A quad's damper needs a closed foot that joins its body tube to the lower mounting eye. The datum is the top of the eye, which is 30 mm across and 18 mm wide with its axis 15 mm below.

- The tube, 29 mm bore, starts 6 mm above the datum. A roller seam weld runs from 6.5 to 10.5 mm.
- The eye is welded on below and must be located across its axis.
- Bracket ears, 20.5 mm apart and of 15 mm radius about the eye's axis, must swing clear.
- Inside, a valve stands on feet at 4.8 mm, on a circle of about 19 to 20 mm. Its body is 22 mm across, and oil must flow round it. A rivet end, 8.5 mm across, hangs 1.5 mm below the feet.
- Loads: 3,500 N push, 2,000 N pull, 10 bar.
- Outdoors, in mud and spray. 200,000 a year.

One drawn cup can do all this, so I blank and press it from 2.5 mm S355 strip, with an even wall.

The skirt ends 12 mm above the datum and is straight for its last 5.2 mm, which backs the seam weld. Its 24 mm inside leaves a 1 mm ring for oil round the valve.

In the middle a conical nose, 12 mm across at the datum, reaches down to the eye. A saddle pressed in it fits the eye's curve and locates it for welding. The nose keeps the broad face 2.3 mm above the datum, or 17.3 mm from the eye's axis, so the ears clear it. Its hollow inside also takes the rivet end, with 0.8 mm to spare.

The push shears the wall round the nose at about 3,500 / (π × 12 × 2.5) = 37 MPa. It also bends the broad face between nose and skirt, and that governs. I take the face as a flat ring, kept from tilting at both edges, 26.5 mm across at the middle of the skirt's wall and half that at the nose. The plate factor is then 0.405, and the stress 0.405 × 3,500 / 2.5² = 227 MPa. S355 yields at 355 MPa, so the face holds with a margin of about 1.6. The outside is chromed with the welded body.

CAD program (CadQuery, mm):

```python
"""Base cap."""

import math
import cadquery as cq

EYE_D = 30
EYE_W = 18
TUBE_D = 32
TUBE_WALL = 1.5
TUBE_BORE = TUBE_D - 2 * TUBE_WALL
CAP_X, CAP_T, CAP_H, CAP_R = EYE_D / 2, 2.5, 12, 4.5
NOSE_D, NOSE_H, SADDLE = 12, 2.3, 1.5  # the eye is welded into a saddle in this nose; the bead round it is left undrawn


def cap_form(inset, height):
    """The solid within the base cap's outer face (inset 0) or inner face (inset CAP_T)."""
    r, nose = TUBE_BORE / 2 - inset, NOSE_D / 2 - inset * math.tan(math.radians(22.5))
    root, corner = (nose + NOSE_H, NOSE_H + inset), (r, NOSE_H + inset)
    corner_r, root_r = CAP_R - inset, CAP_T + inset
    trim = root_r * math.tan(math.radians(22.5))  # from the root to either end of its fillet
    slope = trim * math.sqrt(0.5)
    form = (
        cq.Workplane("XZ")
        .moveTo(0, inset - SADDLE)
        .lineTo(nose - SADDLE, inset - SADDLE)
        .lineTo(root[0] - slope, root[1] - slope)
        .tangentArcPoint((root[0] + trim, root[1]), relative=False)
        .lineTo(corner[0] - corner_r, corner[1])
        .tangentArcPoint((corner[0], corner[1] + corner_r), relative=False)
        .lineTo(r, height)
        .lineTo(0, height)
        .close()
        .revolve(360, (0, 0, 0), (0, 1, 0))
    )
    eye = (
        cq.Workplane("XZ", origin=(0, 0, -CAP_X))
        .circle(EYE_D / 2 + inset)
        .extrude(EYE_W / 2, both=True)
    )
    return form.cut(eye)


result = cap_form(0, CAP_H).cut(cap_form(CAP_T, CAP_H))
```
